The face of a toy robot needs a dark window that hides its electronics but lets their infrared light out and in. It fills an opening in a 1.5 mm shell, 59 mm wide, 39.6 mm high at the straight sides and 48.8 mm in the middle, and continues the head's domed surface, which lies 37.6 mm forward of the head's centre at most. A black inner face supports it from behind, 2.8 mm under that surface, and has a 13.4 mm hole round the button. Two lit eyes, 10 × 16.6 mm, stand 13 mm to each side and 1.8 mm above the centre, with their fronts 35 mm forward. A button, 10.6 mm across, passes through 15.8 mm above the centre; the front of its 13 mm flange rests 31.4 mm forward and must be stopped 0.4 mm further on. Children press on the window and drop the toy. 50,000 a year.

Smoked polycarbonate that passes infrared does the optical job, and it withstands knocks that would crack acrylic. It is moulded in a polished mould, as the outside is all show surface.

The window is 2.7 mm thick, which leaves 0.1 mm to the inner face, so a push goes straight through to that support. It enters from inside. Lips along the top and bottom, 1 mm thick and about 1.3 mm high, catch behind the shell and keep it from falling out; the upper one also hides the gate. The outline narrows forward by 0.6°, for the mould and to ease it into the opening.

The eyes stand a little further forward than the window's back, so shallow pockets with 0.1 mm of play receive them and leave the front unbroken. The button's hole is 10.9 mm, in a slightly raised bezel. Behind it a 13.4 mm counterbore ends 31.8 mm forward, and stops the flange. Just above the button, where the dome falls away, a raised rim of 13.1 mm would leave a wall of only 0.4 mm at this counterbore, which a drop could crack. The rim is therefore 15.4 mm across, which leaves 1 mm, and it stays 0.7 mm inside the window's upper edge, so it passes through the opening. Behind the window the bezel is only 13.1 mm across, to enter the inner face's 13.4 mm hole.

The part in CadQuery (millimetres):

```python
"""Visor."""

import math
import cadquery as cq

DRAFT = 0.6
WALL = 1.5
HEAD_ROWS = [(0, 33.0, 37.6, 40.3, 2.9), (10, 32.8, 37.4, 40.1, 2.9), (18, 32.0, 36.8, 39.3, 2.9), (24, 30.6, 35.6, 37.8, 2.9),
             (29.5, 28.0, 33.4, 35.0, 2.9), (33, 25.1, 30.8, 31.9, 2.95), (35.3, 22.3, 28.2, 28.9, 3), (37, 19.6, 25.4, 25.9, 3.05)]
VISOR_X, VISOR_SIDE, VISOR_TOP, VISOR_T, VISOR_LIP = 29.5, 19.8, 24.4, 2.7, 1.4
MASK_SEAT_Y = -21
BUTTON_Z = 15.8
BUTTON_D = 10.6
BEZEL_D = 13
RIM_D = 15.4  # leaves 1 mm of wall round the counterbore, where the dome falls away
BUTTON_SEAT_Y = -31.4
BUTTON_FLOAT = 0.4
EYE_X, EYE_Z, EYE_W, EYE_H, EYE_R, EYE_FRONT_Y, EYE_SEAT_Y = 13, 1.8, 10, 16.6, 2, -35, -30


def section(x, y0, y1, z1, n, slope=0.0, mid=0.0):
    """The front half of an outline across X: y0 to y1 high at depth mid, and z1 deep toward -Y, n 2 for an ellipse and more for fuller. It leans in by slope, the draft."""
    y, half, high = (y0 + y1) / 2, (y1 - y0) / 2, z1 - mid
    lean = min(slope * abs(high), 0.6 * half)
    turns = [k * math.pi / 400 for k in range(401)]
    rise = [abs(math.sin(t)) ** (2 / n) if 0 < k < 400 else 0 for k, t in enumerate(turns)]
    fine = [cq.Vector(x, -mid - high * r, y + (half - lean * r) * math.copysign(abs(math.cos(t)) ** (2 / n), math.cos(t))) for t, r in zip(turns, rise)]
    run = [0.0]
    for a, b in zip(fine, fine[1:]):
        run.append(run[-1] + (b - a).Length)
    spots = [(sum(r <= s for r in run) - 1, s) for s in (run[-1] * k / 12 for k in range(1, 12))]
    points = [fine[0], *(fine[i] + (fine[i + 1] - fine[i]) * ((s - run[i]) / (run[i + 1] - run[i])) for i, s in spots), fine[-1]]
    ways = [cq.Vector(0, -way * high, -lean).normalized() * (run[-1] / 12) for way in (1, -1)]
    curve = cq.Edge.makeSpline(points, tangents=ways, parameters=list(range(13)), scale=False)
    return cq.Wire.assembleEdges([curve, cq.Edge.makeLine(cq.Vector(x, -mid, y0), cq.Vector(x, -mid, y1))])


def even(rows, count):
    """Rows at even steps, on curves that pass through the given ones and never overshoot them."""
    steps = [math.hypot(b[0] - a[0], max(abs(v - u) for u, v in zip(a[1:5], b[1:5]))) for a, b in zip(rows, rows[1:])]
    rates = [[(v - u) / h for u, v in zip(a, b)] for a, b, h in zip(rows, rows[1:], steps)]
    slopes = [rates[0], *([2 * p * q / (p + q) if p * q > 0 else 0 for p, q in zip(a, b)] for a, b in zip(rates, rates[1:])), rates[-1]]
    out = []
    for i in range(count):
        s, k = i * sum(steps) / (count - 1), 0
        while k < len(steps) - 1 and s > steps[k]:
            s, k = s - steps[k], k + 1
        t, h = s / steps[k], steps[k]
        out.append([(1 + 2 * t) * (1 - t) ** 2 * a + t * (1 - t) ** 2 * h * p + t * t * (3 - 2 * t) * b + t * t * (t - 1) * h * q
                    for a, b, p, q in zip(rows[k], rows[k + 1], slopes[k], slopes[k + 1])])
    return out


def inset(rows, depth):
    """The rows of the surface that lies depth under this one."""
    near = [(rows[max(k - 1, 0)], rows[min(k + 1, len(rows) - 1)]) for k in range(len(rows))]
    return [(r[0], *(r[i] + depth * math.hypot(1, (b[i] - a[i]) / (b[0] - a[0])) * (1 if i % 2 else -1) for i in range(1, 5)), r[5]) for r, (a, b) in zip(rows, near)]


def body(rows, past=0.0, count=20):
    """The front half of a smooth body along X, through rows of (x, y0, y1, z0, z1, n). It reaches past the parting plane by past."""
    rows = even(rows, count)
    near = [(rows[max(k - 1, 0)], rows[min(k + 1, len(rows) - 1)]) for k in range(len(rows))]
    steep = [min(math.hypot(1, max(abs(b[1] - a[1]), abs(b[2] - a[2])) / (b[0] - a[0])), 4) for a, b in near]
    wires = [section(x, y0, y1, z1, n, math.tan(math.radians(1.5)) * s, -past) for (x, y0, y1, _, z1, n), s in zip(rows, steep)]
    return cq.Workplane(obj=cq.Solid.makeLoft(wires))


def head_rows(depth=0.0):
    rows = [(s * x, -h, h, -back, front, n) for s, part in ((-1, HEAD_ROWS[:0:-1]), (1, HEAD_ROWS)) for x, h, front, back, n in part]
    return inset(rows, depth)


def head(depth=0.0, past=0.0):
    """The front half of the head, about its middle, depth under the skin."""
    return body(head_rows(depth), past)


def boss(d, z0, z1, draft=DRAFT):
    """A round boss on the button's axis: d across at z0 in front of the head's centre, and narrowing toward z1."""
    return cq.Workplane("XZ", origin=(0, -z0, BUTTON_Z)).circle(d / 2).extrude(z1 - z0, taper=draft)


def visor_outline(y, grow=0.0, lip=0.0):
    x, side, top = VISOR_X + grow, VISOR_SIDE + grow + lip, VISOR_TOP + grow + lip
    return (
        cq.Workplane("XZ", origin=(0, y, 0))
        .moveTo(-x, -side)
        .threePointArc((0, -top), (x, -side))
        .lineTo(x, side)
        .threePointArc((0, top), (-x, side))
        .close()
        .val()
    )


def visor_prism(grow, lip=0.0):
    """The visor's outline, drafted forward from 21 mm in front of the head's centre."""
    wires = [visor_outline(MASK_SEAT_Y - run, grow - run * math.tan(math.radians(DRAFT)), lip) for run in (0, 20)]
    return cq.Workplane(obj=cq.Solid.makeLoft(wires, True))


def button_face(rise):
    """All that lies behind the face's tangent plane at the button, moved out by rise less 0.35."""
    _, high, front, _, n = HEAD_ROWS[0]
    depth = lambda z: front * (1 - (z / high) ** n) ** (1 / n)
    lean = math.degrees(math.atan2(depth(BUTTON_Z - 6) - depth(BUTTON_Z + 6), 12))
    return (
        cq.Workplane("XY")
        .box(30, 20, 30, centered=(True, False, True))
        .rotate((0, 0, 0), (1, 0, 0), -lean)
        .translate((0, -depth(BUTTON_Z) - rise + 0.35, BUTTON_Z))
    )


lips = visor_prism(-0.06, VISOR_LIP - 0.06).translate((0, 1, 0)).intersect(head(WALL + 0.2))
rim = boss(RIM_D, -BUTTON_SEAT_Y - 0.5, 45).intersect(button_face(0.45))
# behind the rim, it enters the hole in the inner face
bezel = boss(BEZEL_D + 0.1, -BUTTON_SEAT_Y, 45).intersect(button_face(0))
eyes = (
    cq.Workplane("XZ", origin=(0, EYE_SEAT_Y, EYE_Z))
    .pushPoints([(-EYE_X, 0), (EYE_X, 0)])
    .rect(EYE_W + 0.2, EYE_H + 0.2)
    .extrude(EYE_SEAT_Y - EYE_FRONT_Y + 0.1)
    .edges("|Y")
    .fillet(EYE_R + 0.1)
)

visor = (
    visor_prism(-0.06)
    .translate((0, 1, 0))
    .intersect(head())
    .union(lips)
    .union(rim)  # before the back is hollowed, so that none of it reaches the inner face
    .cut(head(VISOR_T, 0.3))
    .union(bezel)
    .cut(boss(BUTTON_D + 0.3, -BUTTON_SEAT_Y, 45, -DRAFT))
    .cut(boss(BEZEL_D + 0.4, 20, BUTTON_FLOAT - BUTTON_SEAT_Y, 0))
    .cut(eyes)
)

result = visor
```
